In a truck gearbox bearing, this part spaces 52 steel rollers and keeps them from falling out, inward or outward, before fitting. The rollers are 4 mm in diameter and 12.6 to 12.8 mm long with 0.3 mm edge radii. They lie parallel to the axis on a 79 mm pitch circle, in two aligned rows of 26, with row middles 9.2 and 25.5 mm from one end face of the part. It works between a 75 h5 journal and an 83 G6 gear bore, in a seat 35 H12 long. It carries no gear load, only the push of the rollers and its own weight, at up to 1,600 rpm in gear oil at -30 to 140 °C. Oil comes from the journal and must reach the gear's bore. The works needs 100,000 a year, and its press tools can cut but not coin.

Rollers must be loose in service yet captive in the hand. I make the ring from boron strip 22MnB5 (entered as S355): pockets punched and shaved flat, then rolled, butt welded through one pocket pair, turned, hardened and ground. Milling 5.2 million pockets a year in tube would cost far more.

The ring is 82.8 mm outside, guided by the gear's bore, 76.8 mm inside and 34.7 mm wide. Pockets measure 4.15 × 13.0 mm. Their ends widen to 5.4 mm, so that the punch's 0.8 mm corners clear the roller edges and oil gets through. Two outer grooves, 0.6 mm deep, spread it.

Straight walls can't hold a roller. With each one in place, the bar edges are staked to a 3.7 mm gap: four short lips outside, clear of the groove, and two 8 mm lips at the bore, which limit tipping. Hardness stays near 32 HRC so that the edges can be staked.

The model, in CadQuery:

```python
"""Cage."""

from math import asin, cos, degrees, radians, sin, sqrt, tan
import cadquery as cq

JOURNAL_D = 75
BORE_D = 83
ROLLER_D = (BORE_D - JOURNAL_D) / 2  # ISO 3096 grade 2: superfinished, and all 52 from one gauge group, 0 to 0.002 under
ROLLER_L = 12.8
PITCH_R = (JOURNAL_D + BORE_D) / 4
COUNT = 26  # in each row
ROW_PITCH = 16.3
WIDTH = 34.7  # for a seat 35 H12
OUTER_R = 41.4  # ground h6: the gear bore guides it, and lets it run 0.13 off centre at most
INNER_R = 38.4
RIM_R = 0.8
ROWS = [(WIDTH - ROW_PITCH) / 2, (WIDTH + ROW_PITCH) / 2]
GROOVE_W = 4.5  # oil groove round each row
GROOVE_DEPTH = 0.6
GROOVE_FLANK = 35
POCKET_W = ROLLER_D + 0.15
WALL_ANGLE = degrees(asin(POCKET_W / 2 / PITCH_R))
POCKET_L = ROLLER_L + 0.2
POCKET_CORNER = 0.8
RELIEF_W = 5.4  # oil reliefs at the four corners
RELIEF_L = 1.5
RELIEF_RUN = 0.6
LIP_GAP = 3.7
LIP_LAND = 0.3
LIP_SLOPE = 25
OUTER_LIP_FROM = 1.2  # from the pitch circle to the tip
OUTER_LIP_AT = 3.25  # from the roller's middle
OUTER_LIP_L = 1.5
INNER_LIP_FROM = 1.15  # its tip is the bore's edge
INNER_LIP_L = 8  # long, so that a loose roller tips little into the journal's way
DENT_TO = 2.7  # a flat dent on each outer lip
NOTCH_AT = 2.4  # a chisel notch in the bore leans the bar's edge over as the inner lip
NOTCH_DEPTH = 0.25
NOTCH_ANGLE = 60


def pocket_outline():
    """Corners of a pocket as (across, along)."""
    end = POCKET_L / 2
    quarter = [(POCKET_W / 2, end - RELIEF_L - RELIEF_RUN), (RELIEF_W / 2, end - RELIEF_L), (RELIEF_W / 2, end)]
    half = [(u, -v) for u, v in reversed(quarter)] + quarter
    return half + [(-u, -v) for u, v in half]


def pocket(staked):
    """The room for one roller, about its centre; +x is outward."""
    height = (RELIEF_W - LIP_GAP) / 2
    base = LIP_LAND + 2 * height / tan(radians(LIP_SLOPE))
    notch_root = sqrt(INNER_R**2 - NOTCH_AT**2) + NOTCH_DEPTH - PITCH_R
    outer = [-OUTER_LIP_AT, OUTER_LIP_AT]
    lips = [(outer, OUTER_LIP_FROM + LIP_LAND / 2, OUTER_LIP_L), ([0], -INNER_LIP_FROM - LIP_LAND / 2, INNER_LIP_L)]

    # one half, with its side wall radial to the cage
    room = (
        cq.Workplane("YZ", origin=(-ROLLER_D / 2, 0, 0))
        .polyline(pocket_outline())
        .close()
        .extrude(ROLLER_D)
        .edges("|X")
        .fillet(POCKET_CORNER)
        .rotate((0, 0, 0), (0, 0, 1), -WALL_ANGLE)
        .cut(cq.Workplane("XY").box(4 * ROLLER_D, 2 * RELIEF_W, 2 * POCKET_L, centered=(True, False, True)))
    )
    if staked:
        for levels, x, length in lips:
            for z in levels:
                lip = (
                    cq.Workplane("XY", origin=(x, -LIP_GAP / 2, z - length / 2))
                    .polyline([(-base / 2, -height), (base / 2, -height), (LIP_LAND / 2, 0), (-LIP_LAND / 2, 0)])
                    .close()
                    .extrude(length)
                )
                room = room.cut(lip)
        for z in outer:
            dent = cq.Workplane("XY", origin=(OUTER_LIP_FROM + LIP_LAND, -DENT_TO, z)).box(
                ROLLER_D / 2, DENT_TO, OUTER_LIP_L, centered=(False, False, True)
            )
            room = room.union(dent)
        notch_back = 2 * NOTCH_DEPTH * cos(radians(NOTCH_ANGLE / 2))
        notch_half = 2 * NOTCH_DEPTH * sin(radians(NOTCH_ANGLE / 2))
        notch = (
            cq.Workplane("XY", origin=(notch_root, -NOTCH_AT, -INNER_LIP_L / 2))
            .polyline([(0, 0), (-notch_back, notch_half), (-notch_back, -notch_half)])
            .close()
            .extrude(INNER_LIP_L)
        )
        room = room.union(notch)
    return room.mirror("XZ", union=True)


staked = True

room = pocket(staked)

groove_run = GROOVE_DEPTH / tan(radians(GROOVE_FLANK))
profile = [(INNER_R, 0), (OUTER_R, 0)]
for z in ROWS:
    profile += [
        (OUTER_R, z - GROOVE_W / 2),
        (OUTER_R - GROOVE_DEPTH, z - GROOVE_W / 2 + groove_run),
        (OUTER_R - GROOVE_DEPTH, z + GROOVE_W / 2 - groove_run),
        (OUTER_R, z + GROOVE_W / 2),
    ]
profile += [(OUTER_R, WIDTH), (INNER_R, WIDTH)]

cage = (
    cq.Workplane("XZ")
    .polyline(profile)
    .close()
    .revolve(360, (0, 0), (0, 1))
    .faces("<Z or >Z")
    .edges()
    .fillet(RIM_R)
)
for z in ROWS:
    rooms = (
        cq.Workplane("XY", origin=(0, 0, z))
        .polarArray(PITCH_R, 90, 360, COUNT)
        .eachpoint(lambda seat: room.val().moved(seat), useLocalCoordinates=True)
    )
    cage = cage.cut(rooms)

result = cage
```
